Design the catch that keeps a tipping meat cylinder upright on its stand; there is one on each side. Datum: the catch pin's axis with the cylinder upright.

- The pin is a fixed round head 16 mm across, standing 10 mm in from the upright.
- The cylinder turns on a hinge 130 mm below. Coming upright, it moves forward onto the pin. The hinge lets it lift freely.
- It must stay upright by its own weight, and be freed by lifting it about 2.5 mm.
- Piston thrust, downward, belongs to the hinge alone and must not reach this pin.
- The rising piston pulls the cylinder up. At worst, full suction on a 140 mm bore gives 770 N on each catch, and the cylinder must not come off.
- Cylinder: 304, 2 mm wall, 144 mm outside, its side 11 mm from the upright. Its rim begins 22 mm above the pin.
- Wet hands, no tools. 8,000 a year.

Gravity can do the latching. The slot opens to the front with a 22 mm throat, narrows to 16.8 mm, then widens into a notch. As the cylinder swings up, the slope lifts it over the pin and it drops 2.5 mm. Nothing moves but the cylinder.

In the notch 0.8 mm stays free above the pin, so thrust goes to the hinge. Below the pin there are 6.6 mm. The rising piston can lift the cylinder that far, then the pin holds it.

The part is a channel of 2 mm 304, 44 mm wide and 40 mm high, with legs that reach the round wall and are welded to it. Under the notch 8.3 mm of metal remain. As a beam held at both ends over about 29 mm, it sees 770 × 29 / 8 / 23 ≈ 120 MPa.

The slot is the same above and below its middle. Turned over, the piece fits the other side.

The part in CadQuery (millimetres):

```python
"""Upper bracket. z = 0 is the slot's middle, 2.9 mm below the pin's axis with the cylinder upright; the front is toward -y."""

from math import sqrt
import cadquery as cq

BORE = 140
WALL = 2
BRACKET_T, BRACKET_R, BRACKET_X, BRACKET_W = 2, 2, 82, 44
PIN_R, SLOT_W, THROAT = 8, 16.4, 22
CREST, NOTCH, LATCH_GAP = 8.4, 2.5, 0.8  # the gap over the upper pins leaves the thrust to the lower ones
UPPER_H = 40


def outline(*corners):
    """A polygon through corners (x, y), or (x, y, radius) where it is rounded."""
    points = [c[:2] for c in corners]
    sketch = cq.Sketch().polygon(points + points[:1])
    for x, y, radius in (c for c in corners if len(c) == 3):
        sketch = sketch.vertices(cq.selectors.NearestToPointSelector((x, y, 0))).fillet(radius).reset()
    return sketch


def channel(width, depth, thickness, radius, height):
    """A U of sheet: the back's outer face on x = 0, the legs toward +x."""
    inside = (
        cq.Workplane("XY", origin=(thickness, 0, 0))
        .box(depth - thickness, width - 2 * thickness, height, centered=(False, True, True))
        .edges("|Z and <X")
        .fillet(radius)
    )
    return (
        cq.Workplane("XY")
        .box(depth, width, height, centered=(False, True, True))
        .edges("|Z and <X")
        .fillet(radius + thickness)
        .cut(inside)
    )


BRACKET_LEG = BRACKET_X - sqrt((BORE / 2 + WALL) ** 2 - (BRACKET_W / 2 - BRACKET_T) ** 2)


def upper_slot():
    """A throat from the front to a notch, into which the cylinder drops with a click."""
    top = CREST + NOTCH + LATCH_GAP
    half = [(-BRACKET_W, THROAT / 2), (-17, THROAT / 2, 3), (-10, CREST, 6), (-6.2, CREST, 2), (-3.5, top, 5), (SLOT_W / 2, top, PIN_R)]
    return [(y, -z, *radius) for y, z, *radius in half] + half[::-1]


slot = cq.Workplane("YZ").placeSketch(outline(*upper_slot())).extrude(BRACKET_LEG)

result = channel(BRACKET_W, BRACKET_LEG, BRACKET_T, BRACKET_R, UPPER_H).cut(slot)
```
